Each of a camera unit's two axes needs a 4:1 reduction between its motor and a worm shaft. This is the driven gear, 300 a year.

Datum: the worm shaft's free end.

- Shaft 8 mm across, with a flat 0.5 mm deep over the last 7 mm.
- Steel pinion: 18 teeth, module 0.8, pressure angle 20°, with teeth from 6 to 14 mm behind the shaft end.
- Centre distance 36 mm.
- A plate stands 15.6 mm behind the shaft end, and a cover 2 mm beyond it.
- Peak motor torque 0.28 N m; the worm turns at up to 600 rpm in either direction.
- It runs in grease, and is fitted and removed from the free end once the shaft is in place.

Four times 18 gives 72 teeth, and (18 + 72) × 0.8 / 2 = 36 mm fits the centres. The outside comes to 59.2 mm.

The peak torque here is 0.28 × 4 = 1.1 N m, or 39 N at the 28.8 mm pitch radius. On teeth 8 mm wide that is about 14 MPa of bending, so strength does not decide the material. I choose free-cutting brass: it turns and hobs quickly, and runs well in grease against the steel pinion. The teeth are thinned for backlash, so that the pair does not bind.

A hub 18 mm across and 6 mm long faces the free end, where a key can reach its M3 set screw. The screw bears on the shaft's flat, 3 mm from the end, and so holds in both directions. Teeth and hub together take 14 mm, which leaves 1.6 mm to the plate.

CAD program (FreeCAD, mm):

```python
"""Gear. z = 0 is the teeth's face toward the plate; z points to the shaft's free end, which lies at z = 14, flush with the hub."""

import math
import FreeCAD as App
import Part
from FreeCAD import Vector

PX = Vector(1, 0, 0)
SPUR_MODULE = 0.8
GEAR_TEETH = 72
SPUR_W = 8
BACKLASH = 0.1
WORM_BEARING = (8, 22, 7)


def cos(degrees):
    return math.cos(math.radians(degrees))


def gear_face(module, teeth):
    """Involute teeth of 20 degrees, one of them on +x."""
    pitch = module * teeth / 2
    base, tip, root = pitch * cos(20), pitch + module, pitch - 1.25 * module
    roll = lambda r: math.tan(math.acos(base / r)) - math.acos(base / r)
    half = lambda r: math.pi / teeth / 2 - BACKLASH / pitch / 2 + roll(pitch) - roll(r)
    spot = lambda r, a: Vector(r * math.cos(a), r * math.sin(a), 0)
    middle, step, edges = (root + tip) / 2, 2 * math.pi / teeth, []
    for a in (k * step for k in range(teeth)):
        rise = [spot(r, a - half(r)) for r in (root, middle, tip)]
        fall = [spot(r, a + half(r)) for r in (tip, middle, root)]
        edges.append(Part.Arc(*rise).toShape())
        edges.append(Part.Arc(rise[-1], spot(tip, a), fall[0]).toShape())
        edges.append(Part.Arc(*fall).toShape())
        edges.append(Part.LineSegment(fall[-1], spot(root, a + step - half(root))).toShape())
    return Part.Face(Part.Wire(edges))


GEAR_HUB = 18
SPUR_HUB_LONG = 6
teeth = GEAR_TEETH
bore = WORM_BEARING[0]
hub = GEAR_HUB
top = SPUR_W + SPUR_HUB_LONG

gear = gear_face(SPUR_MODULE, teeth).extrude(Vector(0, 0, SPUR_W))

boss = Part.makeCylinder(hub / 2, SPUR_HUB_LONG, Vector(0, 0, SPUR_W))
rim = [e for e in boss.Edges if abs(e.CenterOfMass.z - top) < 0.01]
gear = gear.fuse(boss.makeChamfer(0.3, rim)).removeSplitter()

gear = gear.cut(Part.makeCylinder(bore / 2, top))
gear = gear.cut(Part.makeCone(bore / 2 + 0.3, bore / 2, 0.3))

# The cross hole goes through one wall of the hub, on +x
gear = gear.cut(Part.makeCylinder(1.5, hub / 2 + 1, Vector(0, 0, SPUR_W + SPUR_HUB_LONG / 2), PX))

result = gear.removeSplitter()
Part.show(result)
```
